This plate ties the top of a suspension strut to the car body and houses the rubber in which the damper's rod hangs. Heights are from its flat underside.

- Body: flat sheet with an 88 mm opening, which the plate lies against from below. Three M10 studs on a 122 mm circle hold them together. Their 10.6 mm knurls, with teeth raised to 10.9 mm, press into the plate.
- Rod: ends in a steel disc of 54 mm diameter, from 4.5 to 9.5 mm high, with an 18 mm nut on top that reaches 24 mm. A socket must reach the nut from above.
- At least 8 mm of rubber beside the disc and 10 mm above it
- The disc must stay captive if the rubber fails.
- 1 kN sideways from the rod
- Below, a second plate closes the rubber in.
- Spray and salt; 50,000 a year.

The rubber needs a room that stands up through the body's opening, so the plate is a flat flange with a drawn dome. Sheet DC01, 3 mm thick, stands the depth in two draws; it is painted black.

The dome is 78 mm outside and 72 mm inside, which leaves 9 mm of rubber beside the disc to take the side force. It rises 24 mm from the underside and leaves 11.5 mm above the disc. Its top edge is rounded 12 mm and its root 4 mm, so the root ends at 86 mm and clears the 88 mm opening.

A 40 mm hole in the top lets a socket onto the nut, but the 54 mm disc can't pass it.

The outline is a rounded triangle that follows the studs, so little sheet lies where nothing is held. The stud holes are 10.5 mm for the knurls to cut into. The rim is flared down, which stiffens the edge.

The part in CadQuery (millimetres):

```python
"""Mount plate."""

from math import cos, radians, sin, tan
import cadquery as cq

PLATE_T = 3
PLATE_EDGE = 15
PLATE_BOW = 10
DOME_D, DOME_H, DOME_ROUND, DOME_ROOT = 78, 24, 12, 4
DOME_HOLE = 40
MOUNT_TURN = 6
STUD_PCD = 122
STUD_HOLE = 10.5
RIM_FLARE = 6


def polar(r, angle):
    return r * cos(radians(angle)), r * sin(radians(angle))


STUDS = [polar(STUD_PCD / 2, 90 + MOUNT_TURN + 120 * k) for k in range(3)]


def plate_outline(edge, z=0):
    shape = cq.Workplane("XY", origin=(0, 0, z)).moveTo(*STUDS[-1])
    for k in range(3):
        middle = polar(STUD_PCD / 4 + PLATE_BOW, 30 + MOUNT_TURN + 120 * k)
        shape = shape.threePointArc(middle, STUDS[k])
    return shape.close().offset2D(edge)


def plate_form(t):
    """The solid under the mount plate, t below its upper face: a flared rim and the dome."""
    top = PLATE_T - t
    dome = (
        cq.Workplane("XY", origin=(0, 0, top))
        .circle(DOME_D / 2 - t)
        .extrude(DOME_H - PLATE_T)
    )
    return (
        plate_outline(PLATE_EDGE - 2 - t * tan(radians(22.5)) + RIM_FLARE, top)
        .extrude(-12)
        .faces(">Z").edges().chamfer(RIM_FLARE)
        .faces(">Z").edges().fillet(6 - t)
        .union(dome)
        .edges(cq.selectors.NearestToPointSelector((0, 0, top))).fillet(DOME_ROOT + t)
        .faces(">Z").edges().fillet(DOME_ROUND - t)
    )


form = plate_form(0).cut(plate_form(PLATE_T))

blank = (
    plate_outline(PLATE_EDGE)
    .moveTo(0, 0).circle(DOME_HOLE / 2)
    .pushPoints(STUDS).circle(STUD_HOLE / 2)
    .extrude(2 * DOME_H, both=True)
)

result = form.intersect(blank)
```
